A double gear in a toy robot's drive, free on a fixed 2 mm steel pin. Heights are from the housing's inner thrust face; the outer one is at 11.1 mm.

- Driven by a 10-tooth acetal pinion, shift +0.4, 10.5 mm away, at heights 6.4 to 10.9. Ratio 3.2.
- Drives a 34-tooth acetal wheel, shift -0.4, 11 mm away, at heights 0.4 to 3.4. Ratio 3.4.
- All teeth: module 0.5, 20 degrees.
- On the driven wheel's shaft sit a disc, 13.6 mm across, up to height 5.6; a 7 mm hub up to 7.0; then a 4.7 mm sleeve.
- Load: the driven wheel slips at 0.12 N m. Speed about 250 rpm, greased once for life.
- Yearly need: 200,000.

The centre distances settle the teeth: 32 on the wheel, shifted -0.4, and 10 on the pinion, shifted +0.4, which keeps so small a pinion strong at the root.

The disc and hub on the neighbouring shaft decide the layout. A 16.6 mm wheel beside the driven gear would run into them, so I carry it outward on a long pinion, from height 0.2 to 7.4. The wheel follows, 3 mm wide, 0.4 mm past the hub and about as far from the sleeve. A 0.5 mm hub takes up the rest and leaves 0.2 mm of play at each end.

Slipping at 0.12 N m puts 0.12/0.0085 = 14 N on the pinion's teeth, which a 3 mm face shares.

Both mating gears are acetal, so this one is nylon; unlike plastics wear each other less. It is moulded in one piece, so wheel and pinion cannot slip on each other. The 2.08 mm bore has a lead-in at both ends.

CAD program (CadQuery, mm):

```python
"""Third gear. The housing's inner thrust face is at z = 22, and z runs outward."""

import math
import cadquery as cq

MODULE, SHIFT, BACKLASH, PINION_TIP = 0.5, 0.4, 0.1, 0.9  # the pinions' addendum, in modules
STAGES = ((8, 28), (10, 32), (10, 32), (10, 34))  # teeth, from the motor to the axle
GEAR_BORE = 2.08
CLUSTERS = (((15.2, 17.7), (17.7, 22.2)), ((18.7, 21.2), (28.4, 32.9)), ((29.4, 32.4), (22.2, 29.4)))  # wheel, pinion: from and to


def tan(angle):
    return math.tan(math.radians(angle))


def polar(r, angle):
    return r * math.cos(math.radians(angle)), r * math.sin(math.radians(angle))


def teeth(plane, count, shift, turn=0.0):
    """An involute spur gear of 20 degrees, with a tooth on x before it is turned."""
    pitch = MODULE * count / 2
    base, root, tip = pitch * math.cos(math.radians(20)), pitch + MODULE * (shift - 1.25), pitch + MODULE * (shift + (PINION_TIP if shift > 0 else 1))
    thick = MODULE * (math.pi / 2 + 2 * shift * tan(20)) - BACKLASH / 2
    involute = lambda r: math.sqrt(max((r / base) ** 2 - 1, 0)) - math.acos(min(base / r, 1))
    flank = lambda r: math.degrees(thick / 2 / pitch + involute(pitch) - involute(r))
    start = max(base, root)
    middle = (start + tip) / 2
    outline = plane.moveTo(*polar(root, turn - flank(start)))
    for k in range(count):
        a = turn + k * 360 / count
        if k > 0:
            outline = outline.lineTo(*polar(root, a - flank(start)))
        if start > root:
            outline = outline.lineTo(*polar(start, a - flank(start)))
        outline = (
            outline.threePointArc(polar(middle, a - flank(middle)), polar(tip, a - flank(tip)))
            .lineTo(*polar(tip, a + flank(tip)))
            .threePointArc(polar(middle, a + flank(middle)), polar(start, a + flank(start)))
        )
        if start > root:
            outline = outline.lineTo(*polar(root, a + flank(start)))
    return outline.close()


def toothed(count, shift, span):
    """Wheels have a tooth on x, pinions a gap."""
    plane = cq.Workplane("XY", origin=(0, 0, span[0]))
    return teeth(plane, count, shift, 180 / count if shift > 0 else 0).extrude(span[1] - span[0])


def bore(z0, z1, d):
    """A through hole with a lead-in at each end."""
    c, r = 0.2, d / 2
    profile = [(0, z0), (r + c, z0), (r, z0 + c), (r, z1 - c), (r + c, z1), (0, z1)]
    return cq.Workplane("XZ").polyline(profile).close().revolve(360, (0, 0), (0, 1))


k = 2

wheel, pinion = CLUSTERS[k]
low, high = pinion[0], CLUSTERS[1][1][1]
hub = cq.Workplane("XY", origin=(0, 0, wheel[1])).circle(5 / 2).extrude(high - wheel[1])

result = (
    toothed(STAGES[k][1], -SHIFT, wheel)
    .union(toothed(STAGES[k + 1][0], SHIFT, pinion))
    .union(hub)
    .cut(bore(low, high, GEAR_BORE))
)
```
